A servo motor's encoder needs a closed cap that also carries the signal lead's hood. Datum: the cap's mouth on the axis; z rearward, y up, angles anticlockwise from the rear.

- Mouth seals on a 34.98 mm spigot, 3.5 mm long, with an O-ring of 1 mm cord.
- M2 screws at radius 20, 30/150/240/330°, run through a 2 mm plate in front of the mouth into threads 5 mm deep.
- Inside: boards of 16.2 mm radius to z 15.6; a wire loop of 14.2 mm radius to z 26.2.
- Hood pad: flat at y 20, 19.5 mm wide, z 6 to 23. Hood screws M2, in open notches of the pad and set in sealing thread lock, at x/z −7.6/18.8 and 7.6/12.8. Lead bush of 8 mm at z 17.2.
- Keys for bolts at radius 23 on the diagonals must pass outside.
- At most 40 mm long; wash-down, oil mist.
- Quantity: 20,000 a year.

A deep closed cup with screw steps suits die casting, here in A380. It is 28.5 mm long: the floor lies at z 26.5, just behind the wire loop, and is 2 mm thick.

The outside has 0.9° of draft and the room 1.9°, narrowing from 17.2 mm radius to 16.3 mm at the floor. Over the full length the outer draft would tilt the hood's seat by 0.45 mm, so the top is cast 0.9 mm high and milled level at y 20. The mouth is turned to 35 mm, 4 mm deep, for the O-ring.

Steps in three lobes seat the screw heads at z 26. A 32 mm screw then reaches 32 − 26 − 2 = 4 mm into its thread, and its head stays below the end face. No long screw uses the top lobe, which is left to the hood's threads and the 8.1 mm lead hole. Those threads run right through the wall, about 5 mm thick there, into the room; the pad does not cover them, so the sealing thread lock on their screws must keep the water out.

CAD program (FreeCAD, mm):

```python
"""Encoder cover."""

import math
import FreeCAD as App
import Part
from FreeCAD import Vector

SIDE = 40
FLANGE_T = 4
LOBE, LOBE_FLAT, LOBE_DROP, WAIST_R, EDGE_R = 12.4, 10.8, 1.4, 19.4, 1
FRAME_L, BAND_T, COVER_L = 48.5, 2, 28.5
FRAME_END = FLANGE_T + FRAME_L
COVER_AT = FRAME_END + BAND_T
BORE = 35
LEAD_IN = 0.4
CAST_DRAFT = 4
SCREW_R = 20
COVER_NOTCH_R, COVER_SEAT = 2.3, 26
COVER_SCREW_ANGLES = (30, 150, 240, 330)
M2_HOLE = 2.4
COVER_DRAFT = 0.9
COVER_END_T, COVER_SEAT_STOCK, COVER_BORE_L = 2, 0.9, 4
COVER_ROOM_R, COVER_ROOM_DRAFT, COVER_ROOM_FILLET = 17.2, 1.9, 1.5
ENCODER_HOOD_AT, ENCODER_HOOD = 61.5, dict(length=16, high=9.9, shoulder=3.9, back=5.8, run=4.5, screws=((7.6, 11.8), (-7.6, 5.8)))
SIGNAL_HOLE_AT = 71.7
SIGNAL_HOLE_D = 8.1


def polar(radius, angle):
    return radius * math.cos(math.radians(angle)), radius * math.sin(math.radians(angle))


def lean(height, angle):
    """How far a face with that draft leans over that height."""
    return height * math.tan(math.radians(angle))


def arc_loop(arcs, z):
    """A closed wire at height z through arcs (x, y, radius, start, end), with straight lines between them."""
    runs = []
    for x, y, radius, start, end in arcs:
        runs.append([Vector(x, y, z) + Vector(*polar(radius, a), 0) for a in (start, (start + end) / 2, end)])
    edges = []
    for run, following in zip(runs, runs[1:] + runs[:1]):
        edges.append(Part.Arc(*run).toShape())
        if run[-1].distanceToPoint(following[0]) > 1e-6:
            edges.append(Part.LineSegment(run[-1], following[0]).toShape())
    return Part.Wire(edges)


def body_outline(top=0, inset=0, z=0):
    """The section of frame, rear bracket and cover; top raises the upper lobe, inset draws the whole outline in."""
    slope = math.degrees(math.atan2(LOBE - LOBE_FLAT, LOBE_DROP))
    hollow_x = LOBE + EDGE_R
    hollow_y = math.sqrt((WAIST_R + EDGE_R) ** 2 - hollow_x ** 2)
    waist = math.degrees(math.atan2(hollow_y, hollow_x))
    arcs = []
    for quarter in range(4):
        high = SIDE / 2 + top * (quarter == 0)
        flat = LOBE_FLAT - (high - SIDE / 2) * (LOBE - LOBE_FLAT) / LOBE_DROP
        side = [
            (hollow_x, hollow_y, EDGE_R + inset, 180 + waist, 180),
            (LOBE - EDGE_R, SIDE / 2 - LOBE_DROP - lean(EDGE_R, slope / 2), EDGE_R - inset, 0, slope),
            (flat - lean(EDGE_R, (90 - slope) / 2), high - EDGE_R, EDGE_R - inset, slope, 90),
        ]
        lobe = [(0, 0, WAIST_R - inset, 90 - waist, waist)] + side
        lobe += [(-x, y, r, 180 - end, 180 - start) for x, y, r, start, end in side[::-1]]
        for x, y, r, start, end in lobe:
            for _ in range(quarter):
                x, y = -y, x
            arcs.append((x, y, r, start + 90 * quarter, end + 90 * quarter))
    return arc_loop(arcs, z)


def notch(x, y):
    """The drafted step for the head of the screw at x, y."""
    x += math.copysign(COVER_NOTCH_R, x)
    y += math.copysign(COVER_NOTCH_R, y)
    reach = 4 * COVER_NOTCH_R
    inner = reach / 2 - COVER_NOTCH_R
    height = COVER_L - COVER_SEAT + 1
    sections = []
    for h in (0, height):
        r = COVER_NOTCH_R + lean(h, CAST_DRAFT)
        corners = [(x + inner, y + inner, r, 0, 90), (x - inner, y + inner, r, 90, 180),
                   (x - inner, y - inner, r, 180, 270), (x + inner, y - inner, r, 270, 360)]
        sections.append(arc_loop(corners, COVER_SEAT + h))
    return Part.makeLoft(sections, True, True)


def cover_shell():
    """The cover as it is cast: a drafted cup, with four steps in its lobes for the screws' heads."""
    floor = COVER_L - COVER_END_T
    shell = Part.makeLoft([
        body_outline(COVER_SEAT_STOCK),
        body_outline(COVER_SEAT_STOCK, lean(COVER_L, COVER_DRAFT), COVER_L),
    ], True, True)
    shell = shell.makeFillet(EDGE_R / 2, [e for e in shell.Edges if e.CenterOfMass.z > COVER_L - 1e-3])
    for a in COVER_SCREW_ANGLES:
        shell = shell.cut(notch(*polar(SCREW_R, a)))
    room = Part.makeCone(COVER_ROOM_R + lean(1, COVER_ROOM_DRAFT), COVER_ROOM_R - lean(floor, COVER_ROOM_DRAFT), floor + 1, Vector(0, 0, -1))
    room = room.makeFillet(COVER_ROOM_FILLET, [e for e in room.Edges if e.CenterOfMass.z > floor - 1e-3])
    return shell.cut(room)


def cover_top_holes():
    """The tapped M2 holes in the cover's top, as (x, z)."""
    return [(-x, ENCODER_HOOD_AT + y - COVER_AT) for x, y in ENCODER_HOOD["screws"]]


cover = cover_shell()
cover = cover.cut(Part.makeBox(SIDE, 5, COVER_L + 2, Vector(-SIDE / 2, SIDE / 2, -1)))  # the hood's seat is milled level

bore = Part.makeCone(BORE / 2 + LEAD_IN, BORE / 2, LEAD_IN)
bore = bore.fuse(Part.makeCylinder(BORE / 2, COVER_BORE_L - LEAD_IN, Vector(0, 0, LEAD_IN)))
cover = cover.cut(bore)

for a in COVER_SCREW_ANGLES:
    cover = cover.cut(Part.makeCylinder(M2_HOLE / 2, COVER_L + 2, Vector(*polar(SCREW_R, a), -1)))

for x, z in cover_top_holes():
    cover = cover.cut(Part.makeCylinder(1, SIDE, Vector(x, 0, z), Vector(0, 1, 0)))
cover = cover.cut(Part.makeCylinder(SIGNAL_HOLE_D / 2, SIDE, Vector(0, 0, SIGNAL_HOLE_AT - COVER_AT), Vector(0, 1, 0)))

result = cover
Part.show(result)
```
